The lower arm's elbow is driven by a toothed belt from a shaft on the robot's main axis. We need the pulley on that shaft. Heights are from the link's underside.

- The shaft's head is Ø48 with its top at 12. On Ø41 it has six M3 threads at 0, 60, 120° and so on, and two Ø3 pins at 30 and 210°, which stand 2.5 high.
- Another shaft, Ø28, turns independently through the middle.
- The 5M belt is 9 wide, runs from 8 to 17, and its back stands 1.7 outside the tooth tips. The elbow's pulley has 50 teeth and must turn at 0.9 of the shaft's speed.
- A separate keeper closes the top at 17.2, with a boss Ø49.8 reaching 2.5 down.
- The link leaves Ø88 free, above a floor at 6.

The elbow takes up to 23 N m, so this pulley gives 23 x 0.9 = 20.7. It must come off upward, though the pins grip. Vacuum, 80 °C. 300 a year.

A speed ratio of 0.9 to a 50-tooth pulley asks for 45 teeth, with tips at Ø70.5. The pulley is turned from 6061-T6, which keeps it light, and the grooves are then milled. They have the belt teeth's own form without clearance, so the elbow has no backlash here.

The toothed rim is 9.4 high for a 9 mm belt. Under it, a flange stands 2.5 past the tips, more than the belt's 1.7. The top has no flange, so the belt can be laid on from above before the keeper goes on.

A Ø48 bore centres the pulley on the shaft's head. A Ø29 hole clears the inner shaft by 0.5 a side. The web between bore and keeper recess is 2.7 thick, and the two pins drive it: 20.7 / 0.041 = 505 N each, or 505 / (3 x 2.5) = 67 MPa, which this alloy bears easily.

Two M4 threads in the web take screws that push the pulley off its pins.

The part in CadQuery (millimetres):

```python
"""Lower drive pulley. Pulleys, posts and spacers have z = 0 at the underside of the link or forearm that they sit in."""

import math
import cadquery as cq

LEAD_IN = 0.5
PIN_D = 3
CLEAR = {2.5: 2.9, 3: 3.4, 4: 4.5, 5: 5.5, 6: 6.6, 8: 9}


def polar(radius, angle, x=0, y=0):
    return x + radius * math.cos(math.radians(angle)), y + radius * math.sin(math.radians(angle))


def circle(diameter, count, start=0, x=0, y=0):
    """Points evenly spaced on a bolt circle."""
    return [polar(diameter / 2, start + 360 * k / count, x, y) for k in range(count)]


SHAFT_HEADS = (48, 28)
SHAFT_BOLTS = (circle(41, 6), circle(18, 4, 45))
SHAFT_PINS = (circle(41, 2, 30), circle(20, 2))  # spring pins drive their pulleys
PULLEY_JACKS = (circle(41, 2, 90), circle(20, 2, 90))  # two M4 push a pulley off its pins
PULLEY_SEAT = 12  # the shaft heads' tops above their link's underside
BELT_PITCH = 5
CORD_LINE = 0.57
TOOTH_R, TOOTH_H, TOOTH_FLANK, TIP_CORNER = 1.5, 2.1, 6, 0.45  # zero-clearance grooves: they have the form of the belts' teeth
DRIVE_TEETH = 45
LINK_PULLEY = (6.8, 7.8, 17.2)
KEEPER_BOSS_H = 2.5
FLANGE_RISE = 2.5
KEEPER_BOSSES = (50, 30)  # for the screws of the middle shaft; of the inner shaft or an elbow post


def tip_radius(teeth):
    return teeth * BELT_PITCH / (2 * math.pi) - CORD_LINE


def pulley_groove(teeth):
    """Points along the wall of the groove that lies on the X axis, with the rounds at its mouth."""
    radius = tip_radius(teeth)
    nose = radius + TOOTH_R - TOOTH_H
    square = TOOTH_FLANK + 90  # the direction square to the upper flank, into the metal

    # the centre of the mouth's round lies TIP_CORNER inside both the flank and the tip circle
    height = TOOTH_R + TIP_CORNER - nose * math.sin(math.radians(TOOTH_FLANK))
    mouth = TOOTH_FLANK + math.degrees(math.asin(height / (radius - TIP_CORNER)))
    centre = polar(radius - TIP_CORNER, mouth)

    upper = [
        polar(TOOTH_R, square, nose),
        polar(TIP_CORNER, square - 180, *centre),
        polar(TIP_CORNER, (square - 180 + mouth) / 2, *centre),
        polar(radius, mouth),
    ]
    lower = [(x, -y) for x, y in reversed(upper)]
    return lower + [(radius - TOOTH_H, 0)] + upper


def turned(point, angle):
    """A point turned about the pulley's axis."""
    x, y = point
    return polar(x, angle, *polar(y, angle + 90))


def pulley_blank(teeth, levels):
    """A toothed rim over a flange that carries the belt."""
    (low, flange, top), radius, groove = levels, tip_radius(teeth), pulley_groove(teeth)
    pitch = 360 / teeth
    rim = cq.Workplane("XY", origin=(0, 0, flange)).moveTo(*groove[0])
    for n in range(teeth):
        p = [turned(point, n * pitch) for point in groove]
        rim = (
            rim.threePointArc(p[1], p[2])
            .lineTo(*p[3])
            .threePointArc(p[4], p[5])
            .lineTo(*p[6])
            .threePointArc(p[7], p[8])
            .threePointArc(polar(radius, (n + 0.5) * pitch), turned(groove[0], (n + 1) * pitch))
        )
    rim = rim.close().extrude(top - flange)
    return (
        cq.Workplane("XY", origin=(0, 0, low))
        .circle(radius + FLANGE_RISE)
        .extrude(flange - low)
        .union(rim)
    )


low, _, top = LINK_PULLEY
head_r, through_r, boss_r = SHAFT_HEADS[0] / 2, (SHAFT_HEADS[1] + 1) / 2, KEEPER_BOSSES[0] / 2

# H7 bores with their lead-ins, on either side of the web
bores = (
    cq.Workplane("XZ")
    .polyline([
        (0, low),
        (head_r + LEAD_IN, low),
        (head_r, low + LEAD_IN),
        (head_r, PULLEY_SEAT),
        (through_r, PULLEY_SEAT),
        (through_r, top - KEEPER_BOSS_H),
        (boss_r, top - KEEPER_BOSS_H),
        (boss_r, top - LEAD_IN),
        (boss_r + LEAD_IN, top),
        (0, top),
    ])
    .close()
    .revolve(360, (0, 0), (0, 1))
)

result = (
    pulley_blank(DRIVE_TEETH, LINK_PULLEY)
    .cut(bores)
    .faces(">Z")
    .workplane(origin=(0, 0, 0))
    .pushPoints(SHAFT_BOLTS[0])
    .hole(CLEAR[3])
    .pushPoints(SHAFT_PINS[0])
    .hole(PIN_D)
    .pushPoints(PULLEY_JACKS[0])
    .hole(4)
)
```
